Inside the hollow base of a robot, the cable harness has to be held just before it rises through the turning joint. Please design the post that carries its clip.

The post hangs from the underside of the base's deck, which has an M8 hole tapped 13.5 mm deep, its mouth spot-faced to 22 mm. The clip's M6 × 12 screw must sit 124 mm below that face, and its 12 mm wide band, 2 mm thick, needs a flat seat. The seat has to face the connector opening at the back, the only way in for a hand and a key, wherever the thread happens to tighten. Keep the seat within 10 mm of the hole's axis.

As the joint turns, the harness pulls sideways with up to 30 N, 142 mm below the spot face. The space is dry and closed. We need 300 a year.

The awkward need is the direction of the seat: a post screwed up to a shoulder stops wherever its thread ends. I give it an M12 stud with 19.5 mm of thread, 11 for the deck and the rest for a thin lock nut, 6 mm high. The post is turned until its flat faces the opening, then locked. The deck's M8 hole is too small for this stud, so I ask the base's designer to tap it M12, to the same 13.5 mm. The nut is 20 mm across its corners and fits the 22 mm spot face.

The body is 20 mm bright C45 bar, 121 mm long. At the free end a flat 16 mm long is milled 7 mm from the axis, wide enough for the 12 mm band. An M6 hole runs right through it, so chips and a long screw have a way out.

The thinnest place is the relief where the thread runs out. An M8 stud, which would fit the deck's hole as it is, leaves 6 mm there, and 30 N at 133 mm gives 3,990 / 21.2 = 188 MPa. C45 bears that once, but the pull comes back whenever the joint turns, and sharp corners about double it, to 376 MPa, against a fatigue limit near 300. Such a post can crack there and drop the harness. The M12 stud has a 9 mm relief with 1 mm radii in its corners: 3,990 / 71.6 = 56 MPa, or some 112 with the same doubling. Where the thread enters the nut, its 9.85 mm root bears 4,080 / 93.9 = 43 MPa, or some 130 if its sharper notch trebles that. Turning makes everything but the flat and the cross hole.

The model, in FreeCAD:

```python
"""Harness post, drawn as it hangs: z counts up from the base's foot, the deck's spot face is at z = 204, and the connector opening lies toward -x."""

import math
import FreeCAD as App
import Part
from FreeCAD import Vector


def point(d, level):
    return Vector(d / 2, 0, level)


DECK_UNDER = 204
BASE_POST_END = 72
BASE_POST_TOP = DECK_UNDER - 11
BASE_POST_D = 20
BASE_POST_CHAMFER = 1.1
BASE_POST_FLAT = -7
BASE_POST_FLAT_LENGTH = 16
BASE_POST_THREAD_D = 12
BASE_POST_THREAD = (BASE_POST_TOP + 2.5, DECK_UNDER + 11)
BASE_POST_RELIEF = 9
BASE_POST_RELIEF_R = 1  # in both corners of the relief, against fatigue
POST_CLIP_HOLE_D = 6
POST_CLIP_HOLE_DEPTH = 19

c = BASE_POST_CHAMFER
r = BASE_POST_RELIEF_R
thread_start, thread_end = BASE_POST_THREAD

# The relief, from the shoulder up to the thread
relief_foot = point(BASE_POST_RELIEF + 2 * r, BASE_POST_TOP)
relief_low = point(BASE_POST_RELIEF, BASE_POST_TOP + r)
relief_high = point(BASE_POST_RELIEF, thread_start - r)
relief_head = point(BASE_POST_RELIEF + 2 * r, thread_start)
bulge = r * (1 - math.sqrt(0.5))
low_mid = point(BASE_POST_RELIEF + 2 * bulge, BASE_POST_TOP + bulge)
high_mid = point(BASE_POST_RELIEF + 2 * bulge, thread_start - bulge)

outline = Part.makePolygon([
    relief_head,
    point(BASE_POST_THREAD_D, thread_start),
    point(BASE_POST_THREAD_D, thread_end - c),
    point(BASE_POST_THREAD_D - 2 * c, thread_end),
    point(0, thread_end),
    point(0, BASE_POST_END),
    point(BASE_POST_D - 2 * c, BASE_POST_END),
    point(BASE_POST_D, BASE_POST_END + c),
    point(BASE_POST_D, BASE_POST_TOP - c),
    point(BASE_POST_D - 2 * c, BASE_POST_TOP),
    relief_foot,
])
section = Part.Face(Part.Wire(outline.Edges + [
    Part.Arc(relief_foot, low_mid, relief_low).toShape(),
    Part.LineSegment(relief_low, relief_high).toShape(),
    Part.Arc(relief_high, high_mid, relief_head).toShape(),
]))
post = section.revolve(Vector(0, 0, 0), Vector(0, 0, 1), 360)

flat = Part.makeBox(BASE_POST_FLAT + 12, 24, BASE_POST_FLAT_LENGTH, Vector(-12, -12, BASE_POST_END))
post = post.cut(flat)

# The clip hole runs out through the far side of the post
clip_hole = Part.makeCylinder(
    POST_CLIP_HOLE_D / 2,
    POST_CLIP_HOLE_DEPTH,
    Vector(BASE_POST_FLAT, 0, BASE_POST_END + BASE_POST_FLAT_LENGTH / 2),
    Vector(1, 0, 0),
)
post = post.cut(clip_hole)

result = post
Part.show(result)
```
